What closes the rear of the drawer also has to hold it when someone pulls too hard.

Heights are from the lower edges of the drawer sides, widths from the midline. The sides are 9 mm thick and 50 mm high, with inner faces at ±126 mm, and may be cut up to 3 mm deep. They run on behind this piece. The drawer's plywood bottom has its upper face at 10 mm and reaches under the piece. A fixed bar passes over the drawer at 51 mm.

A turning stop sits on the front face at mid-width, 36 mm up, on a 4 mm wood screw that enters 9 mm. When the drawer is pulled against it, the stop presses rearward near the top edge with up to 200 N. The stop is turned on its screw whenever the drawer is taken out. Sixty pieces a year, for dry indoor use.

The stop decides this piece more than the drawer's contents do. I use maple, which grips a screw well, routed from planed board with the grain along its length.

It is 258 mm long, so each end enters its side by 3 mm and the pull bears on wood as well as glue. It stands on the bottom and rises 40 mm, level with the sides, which clears the bar above by 1 mm.

The thickness is 12 mm. That takes the 9 mm of thread with 3 mm to spare behind the tip. With 200 N at mid-length, the bending stress at the screw hole is about (200 x 258 / 4) / (37 x 12² / 6) = 15 MPa, low for maple.

The pilot is 2.8 mm, 0.7 of the screw's diameter, and is drilled right through. It lies 14 mm below the top edge, so the screw does not split it.

CAD program (CadQuery, mm):

```python
"""Drawer back."""

import cadquery as cq

HEIGHT = 780
TOP_T = 18
TOP_Z = HEIGHT - TOP_T
APRON_H = 75
APRON_Z = TOP_Z - APRON_H
RAIL_T = 12
BOX_X = 135
BOX_H = 50
SIDE_T = 9
BOX_Z = APRON_Z + RAIL_T
BACK_T = 12
BOTTOM_T = 4
BOTTOM_UP = 6
GROOVE = 3
BUTTON_Z = 735
BUTTON_PILOT = 2.8
BOTTOM_X = BOX_X - SIDE_T + GROOVE

# It stands on the bottom
result = (
    cq.Workplane("XY", origin=(0, 0, BOTTOM_UP + BOTTOM_T))
    .box(2 * BOTTOM_X, BACK_T, BOX_H - BOTTOM_UP - BOTTOM_T, centered=(True, False, False))
    .copyWorkplane(cq.Workplane("XZ"))
    .pushPoints([(0, BUTTON_Z - BOX_Z)])
    .hole(BUTTON_PILOT)
)
```
